- Job: half of an overhead runway on which a travelling bridge rolls. Its inner end joins the other half at midspan, over a backing plate inside the tubes, 233.5 mm square and 12.7 mm thick, half of it in each.
- Datum: inner end, x outward, y from the centre line.
- Support: one foot, 350 mm square, under x = 3,300. The span between supports is 6,600 mm.
- On top: two guide rails at y = ±78, ending at x = 3,350. Their seats reach y = ±98 and need room for a weld outside.
- End stop on top: four M8 screws at x = 2,946 and 2,992, y = ±34. Its thrust goes into a separate welded block.
- Load: 4.5 kN at midspan, plus about 1 N/mm of dead weight. Sag from the 4.5 kN at most 2 mm.
- Indoors, concrete dust.
- 48 a year.

Sag settles the section. A 254 mm square tube with 9.53 mm wall has I = 88 million mm⁴, so 4,500 N x 6,600³ / 48EI gives 1.5 mm. Stress stays low even at the joint: (7.4 + 5.4) million N mm / 693,000 mm³ = 19 MPa, which suits a butt weld at midspan.

The width also serves the rails. With 24 mm corners the top is flat to y = ±103, which leaves 5 mm outside the seats for their weld.

It is S235 stock tube, sawn square to 3,415 mm. That carries the rails' last seats with 65 mm to spare beyond the rail ends.

The inner end has a weld bevel. Left square, a 9.5 mm wall welded from outside fuses only about halfway through, while the 19 MPa counts on all of it. So that end is bevelled 30° all round from outside, down to a 1 mm root, and the weld reaches the backing plate.

The only holes are the four M8 threads for the stop. The wall gives them 9.5 mm, or 1.2 diameters, so no nuts are needed inside a closed tube.

CAD program (build123d, mm):

```python
"""Runway half."""

from collections import namedtuple
from functools import cache
from build123d import *

T8 = 7.94
T10 = 9.53
Tube = namedtuple("Tube", "w h wall r")
COLUMN_TUBE = Tube(254, 254, T8, 24)
RUNWAY_TUBE = Tube(254, 254, T10, 24)
HALF = COLUMN_TUBE.w / 2
RUNWAY_HALF = 3415  # two lengths butt-welded, since the saw takes 6 m
WELD_BEVEL, WELD_ROOT = 30, 1  # degrees from the square end, and the wall left standing inside
STOP_X = 2910
STOP_SCREWS = [(x, y) for x in (36, 82) for y in (-34, 34)]


def holes(d, points, face=Plane.XY, depth=None):
    with Locations(face), Locations(*points):
        Hole(d / 2, depth)


def hollow_section(t):
    RectangleRounded(t.w, t.h, t.r)
    RectangleRounded(t.w - 2 * t.wall, t.h - 2 * t.wall, t.r - t.wall, mode=Mode.SUBTRACT)


def around(centres, points):
    return [(a + x, b + y) for a, b in centres for x, y in points]


@cache
def make_runway_half():
    with BuildPart() as p:
        with BuildSketch(Plane.YZ):
            hollow_section(RUNWAY_TUBE)
        extrude(amount=RUNWAY_HALF)
        inner_end = p.faces().sort_by(Axis.X)[0]
        top_edge = inner_end.edges().sort_by(Axis.Z)[-1]  # the bevel runs on from it round the corners
        chamfer(top_edge, RUNWAY_TUBE.wall - WELD_ROOT, angle=WELD_BEVEL, reference=inner_end)
        holes(8, around([(STOP_X, 0)], STOP_SCREWS), Plane.XY.offset(HALF), 2 * RUNWAY_TUBE.wall)
    return p.part


result = make_runway_half()
```
